- Guides the spring of a small ball check valve in a damper's oil block, and limits how far the ball lifts.
- Datum: the valve seat's edge, distances along the valve's axis.
- Seat: 3.2 mm hole. Ball: 4 mm; when shut, its far side is 3.2 mm from the datum.
- Bore: 5 mm from the seat to 7.3 mm, then 6 mm outward. A press-in plug ends 8.3 mm from the datum.
- Between about 4 and 10 mm a larger oil passage breaks into the bore's side.
- Spring: 3.8 mm outside, 0.3 mm wire. It pushes the ball shut and must not bulge into that passage.
- Flow past the open ball should be close to what the 5 mm bore lets past it.
- Hydraulic oil, opened and shut at every step. 3,000 a year.

The spring passes an open window in its bore, so it has to be held from within. A stem 2.9 mm across runs inside its 3.2 mm coils and keeps them straight.

The stem's length also sets the lift. At 3 mm long it ends 4.3 mm from the seat, so the ball rises 1.1 mm and stops. The gap round it is then about 7 mm², much like the 7.1 mm² between a 4 mm ball and a 5 mm bore. More lift would gain little flow and shut later.

A head 5.95 mm across and 1 mm thick drops into the 6 mm bore and rests on its step. The plug closes on it and clamps it, so it needs no fixing of its own. The stem's tip has a small chamfer that finds the spring.

Turned from stainless 303 bar, it is done in one chucking and can't rust before the oil is in.

The part in FreeCAD (millimetres):

```python
"""Check guide. z = 0 is the head's underside, on the bore's step 7.3 mm from the seat's edge; the stem points down, toward the seat."""

import FreeCAD as App
import Part
from FreeCAD import Vector

CHECK_PLUG = (6, 6.5)
CHECK_GUIDE_T, CHECK_STEM_D, CHECK_STEM_L = 1, 2.9, 3  # the guide under the plug carries the spring past the oil passage's mouth and ends the ball's lift
CHECK_GUIDE = [(CHECK_STEM_D - 0.6, -CHECK_STEM_L), (CHECK_STEM_D, 0.3 - CHECK_STEM_L), (CHECK_STEM_D, 0), (CHECK_PLUG[0] - 0.05, 0), (CHECK_PLUG[0] - 0.05, CHECK_GUIDE_T)]  # (d, z) upward


def spin(profile):
    """Revolves (d, z) corners about z."""
    points = [Vector(0, 0, profile[0][1]), *(Vector(d / 2, 0, z) for d, z in profile), Vector(0, 0, profile[-1][1])]
    face = Part.Face(Part.makePolygon(points + points[:1]))
    return face.revolve(Vector(0, 0, 0), Vector(0, 0, 1), 360)


result = spin(CHECK_GUIDE)
Part.show(result)
```
